Design the rear half of a pallet truck's control head, the piece an operator holds with both hands to drive on foot. A front half closes on it at the plane through the head's axis.

Heights are from the bolt that holds the head. A 41.3 mm square steel tube enters from below and ends at +15; the M8 bolt crosses it front to back. A sensor unit, 30 mm wide and 34 deep, fills +168 to +217. From it a steel tube of 15.9 mm runs out to each grip at +185, between 24 and 82 mm from the axis, and must not turn. A throttle turns on each tube. Its round body, 44 mm across, lies between 31 and 61 mm from the axis; its thumb wing reaches out over the grip to 88 mm, and comes within 22 mm of the tube's axis. On top, a push button, the belly button, has a 13 mm square stem that reaches down to +222. It slides 4 mm further, until the button lands on the head at +265. A cross pin, 3 mm thick and 24 long, keeps the stem in; it is put in from the side at +230.5.

The grips must be closed loops. The head swivels ±90°, and a fixed 48 mm pipe passes 210 mm from its axis. A hand pulls with up to 400 N. We make 300 a year, and can pay for small tools.

Grip loops, seats for four neighbours and screw bosses in one hollow piece call for moulding. PA6 with 30% glass is stiff enough for a hand's pull on a 3 mm wall.

The half is a column 28 mm deep with a 32 mm grip loop on each side. Each loop stops 62 mm from the axis, to leave room for the throttle, and its steel tube closes it. The loops reach 201 mm from the axis, which leaves about 10 mm to the pipe. That clears the plastic, but not a hand round the outside of a loop: it needs about 50 mm, and is trapped against the pipe near 90°. Loops 40 mm shorter would be too small for four fingers, so the loops keep their length and the swivel gets closer stops. It ends where a pin meets the ends of a curved slot in the truck's top plate, 33 mm from the axis. The top plate's designer is asked to bring each end in by 25°, which is 14 mm along the slot, to hold the swivel to ±65°, where a loop stays 60 mm from the pipe. That gives up 25° of the brief's swivel on each side, which the lead engineer has to agree to. The truck keeps its full lock: the steering only reads the head's angle, and its designer is asked to set it to reach full lock at 65°. No head is fitted to a truck that lacks either change. Thin ribs across the column are notched for the steel tube, the sensor unit and the button's stem, so the sensor unit drops into place before the halves close, and tube and stem slide in afterwards. A peg in each grip keys its tube. A round boss carries the bolt's pressure from the outer face to the steel. On top a hollow neck rises to +265, to guide the stem and stop the button.

Eight screws enter from this side, through wells that leave 3 mm under their heads. Walls have 1° of draft. Where the openings for tube and stem break through the ends, the mould's halves shut on each other, so those faces lean 3°. Ribs and bosses stand on 0.8 mm radii.

The part in build123d (millimetres):

```python
"""Head rear. z is the height above the floor: the bolt from which the brief counts lies at z = 1085. The head's axis is x = y = 0, and this half lies on the +y side."""

import functools
import math
from build123d import *

MOULD_DRAFT, SHUT_OFF = 1, 3  # on a moulding's walls, and where cavity and core shut on each other
SIDES = (1, -1)  # right, left
NECK = 41.275
HEAD_LOW = 1035
NECK_TOP = 1100
HEAD_TOP = 1320
HEAD_DEPTH = 56
HEAD_BOLT_Z = 1085
GRIP_D = 32
GRIP_END = 62
THROTTLE_Z = 1270
GRIP_TUBE = (15.875, 1.6)
GRIP_TUBE_X = (24, 82)
GRIP_PEG_X = 72
GRIP_RIB_X = 79
GRIP_LINE = [(20, 1060, 0), (173, 1143, 48), (188, 1244, 26), (GRIP_END - 8, THROTTLE_Z + 1, 0)]  # x, z, bend radius
HEAD_SCREWS = [(s * x, z) for s in SIDES for x, z in ((110, 1109), (181, 1196), (120, 1258), (18, 1205))]
HEAD_COLUMN = [(26, HEAD_LOW, 8), (33, 1060, 40), (36, NECK_TOP, 60), (28, HEAD_TOP, 8)]  # half width, z, radius
HEAD_WALL = 3
HEAD_ROUND = 7
RIB_ROOT = 0.8  # radius at the foot of ribs and bosses; between walls it is half the wall
HEAD_RIBS = (NECK_TOP - 3, THROTTLE_Z - 12, THROTTLE_Z + 24, 1308.5)
BELLY_STEM, BELLY_PIN_Z, BELLY_GUIDE_TOP = 13, HEAD_TOP - HEAD_WALL - 1.5, 1350
X = Vector(1, 0, 0)
Y = Vector(0, 1, 0)
FROM_BASE = (Align.CENTER, Align.CENTER, Align.MIN)
CUT = Mode.SUBTRACT


def facing(point, way, across=None):
    """A place whose z points that way."""
    return Plane(tuple(point), x_dir=across or (Y if abs(Vector(way).X) > 0.9 else X), z_dir=way).location


def outline(plane, corners):
    """A polygon; a corner's third number is its radius."""
    with BuildSketch(plane) as sketch:
        Polygon(*[c[:2] for c in corners], align=None)
        for corner in corners:
            if len(corner) > 2 and corner[2]:
                fillet(sketch.vertices().sort_by_distance((*corner[:2], 0))[0], corner[2])
    with BuildSketch(plane) as upright:
        add(sketch.sketch_local)
    return upright.sketch


def both_sides(corners):
    """The corners of a symmetric outline from those of its right half."""
    return [*corners, *[(-c[0], *c[1:]) for c in corners[::-1]]]


def pegs(d, points, way, length, mode=Mode.ADD):
    with Locations(*[facing(p, way) for p in points]):
        Cylinder(d / 2, length, align=FROM_BASE, mode=mode)


def drill(d, points, way, depth):
    pegs(d, points, way, depth, CUT)


def through(d, plane, spots, reach=2000):
    """Holes right through, square to a plane."""
    drill(d, [plane.from_local_coords((u, v, -reach)) for u, v in spots], plane.z_dir, 2 * reach)


def pad(plane, middle, size, radius):
    with BuildSketch(plane) as sketch:
        with Locations(middle):
            RectangleRounded(*size, radius)
    return sketch.sketch


def level(z):
    return Plane.XY.offset(z)


def across(x):
    return Plane.YZ.offset(x)


def front(y):
    """The plane at y with x and z as its axes; its normal points to -y, the head's front."""
    return Plane.XZ.offset(-y)


def wedge(plane, middle, size, depth, radius=0.8, draft=MOULD_DRAFT):
    """A drafted block or pocket that narrows as it leaves a plane."""
    with BuildPart() as piece:
        extrude(pad(plane, middle, size, radius), depth, taper=draft)
    return piece.part


def cones(d, points, way, length, mode=Mode.ADD, draft=0.5):
    """Drafted bosses or cored holes that narrow on their way."""
    with Locations(*[facing(p, way) for p in points]):
        Cone(d / 2, d / 2 - length * math.tan(math.radians(draft)), length, align=FROM_BASE, mode=mode)


def mirrored(piece):
    with BuildPart() as other:
        add(piece)
        mirror(about=Plane.YZ, mode=Mode.REPLACE)
    return other.part


def grip_loop(d):
    """The right-hand grip of the tiller head."""
    with BuildPart() as loop:
        with BuildLine(front(0)) as line:
            FilletPolyline(*[p[:2] for p in GRIP_LINE], radius=[p[2] for p in GRIP_LINE[1:-1]])
        with BuildSketch(Plane(line.wire() @ 0, x_dir=Vector(0.3, 1, 0).cross(line.wire() % 0), z_dir=line.wire() % 0)):
            Circle(d / 2)
        sweep(path=line.wire())
    return loop.part


def sunk(edges):
    """The edges of a half of the head that lie off its parting face."""
    return [edge for edge in edges if abs((edge @ 0.5).Y) > 0.1]


def head_half(wall=0):
    """The front half of the tiller head as a solid: a column with two grips, which the steel tubes close. With a wall, the room inside it."""
    with BuildPart() as grip:
        add(grip_loop(GRIP_D - 2 * wall))
        split(bisect_by=front(0))
        add(wedge(front(0), (GRIP_END + wall - 30, THROTTLE_Z), (60, 60), GRIP_D, draft=-MOULD_DRAFT), mode=CUT)
        if wall:
            fillet(sunk(grip.edges(Select.NEW)), wall / 2)
    with BuildPart() as half:
        column = [(x - wall, min(max(z, HEAD_LOW + wall), HEAD_TOP - wall), r - wall * (r < 20)) for x, z, r in HEAD_COLUMN]
        extrude(outline(front(0), both_sides(column)), HEAD_DEPTH / 2 - wall, taper=MOULD_DRAFT)
        fillet(half.edges().group_by(Axis.Y)[0], HEAD_ROUND - wall)
        add([grip.part, mirrored(grip.part)])
        if not wall:  # a neck guides the belly button's stem up to where it is pushed
            add(wedge(front(0), (0, (HEAD_TOP - 2 + BELLY_GUIDE_TOP) / 2), (BELLY_STEM + 6.6, BELLY_GUIDE_TOP - HEAD_TOP + 2), BELLY_STEM / 2 + 3.3, draft=0.5))
            fillet(sunk(half.edges(Select.NEW)), HEAD_WALL / 2)
    return half.part


def head_opening(low, high, half, deep, radius):
    """Through an end of the head. Its sides lean, since cavity and core shut on them."""
    with BuildPart() as opening:
        extrude(outline(level(low), both_sides([(half, 0), (half - deep * math.tan(math.radians(SHUT_OFF)), -deep, radius)])), high - low)
    return opening.part


def neck_opening():
    """In the head's underside; its round corners seat the neck."""
    return head_opening(HEAD_LOW - 10, HEAD_LOW + 10, NECK / 2 + 1, NECK / 2 + 0.1, 5)


def stem_opening():
    """The belly button's stem slides in it."""
    return head_opening(HEAD_TOP - 6, BELLY_GUIDE_TOP + 6, BELLY_STEM / 2 + 0.9, BELLY_STEM / 2 + 0.7, HEAD_WALL / 2)


@functools.cache
def head_shell():
    """What both halves share: ribs that hold the neck, the sensor unit and the grip tubes, and guide the belly button."""
    deep = HEAD_DEPTH / 2
    with BuildPart() as room:
        add(head_half(HEAD_WALL))
        for middle, size in [*[((0, z), (76, 1.5)) for z in HEAD_RIBS], *[((s * GRIP_RIB_X, THROTTLE_Z), (1.5, 50)) for s in SIDES]]:
            add(wedge(front(0), middle, size, deep, 0.3, -0.5), mode=CUT)
            fillet(sunk(room.edges(Select.NEW)), RIB_ROOT)
    with BuildPart() as shell:
        add(head_half())
        add(room.part, mode=CUT)
        cones(15, [(0, 1 - deep, HEAD_BOLT_Z)], Y, deep - 1 - NECK / 2)
        fillet(shell.edges(Select.NEW), RIB_ROOT)
        add(neck_opening(), mode=CUT)
        for z, wide, depth in zip(HEAD_RIBS, (NECK + 0.6, 30.6, 30.6, BELLY_STEM + 0.6), (NECK / 2 + 0.1, 17.1, 17.1, BELLY_STEM / 2 + 0.3)):
            add(wedge(front(0), (0, z), (wide, 8), depth, draft=0.5), mode=CUT)
        add(stem_opening(), mode=CUT)
        through(GRIP_TUBE[0] + 0.1, across(0), [(0, THROTTLE_Z)], GRIP_TUBE_X[1] + 0.3)
        for side in SIDES:
            cones(4, [(side * GRIP_PEG_X, 1.5 - GRIP_D / 2, THROTTLE_Z)], Y, (GRIP_D - GRIP_TUBE[0]) / 2 + 0.5)  # it keys the tube
            drill(3.4, [(side * 14, 0, BELLY_PIN_Z)], side * X, 20)  # the belly button's pin goes in here
        cones(8.7, [(0, -NECK / 2, HEAD_BOLT_Z)], -Y, 10, CUT)
    return shell.part


def head_bosses(half, d):
    for x, z in HEAD_SCREWS:
        high = (HEAD_DEPTH if abs(x) < GRIP_END else GRIP_D - 2) / 2 - 1
        cones(d, [(x, -high, z)], Y, high)
        fillet(half.edges(Select.NEW), RIB_ROOT)


def head_wells():
    """In the rear half, for the screws' heads."""
    with BuildPart() as wells:
        cones(7.8, [(x, HEAD_DEPTH / 2, z) for x, z in HEAD_SCREWS], -Y, HEAD_DEPTH / 2 - HEAD_WALL)
    return wells.part


with BuildPart() as half:
    add(head_shell())
    head_bosses(half, 12.4)
    mirror(about=Plane.XZ, mode=Mode.REPLACE)
    add(head_wells(), mode=CUT)
    through(3.8, front(0), HEAD_SCREWS)

result = half.part
```
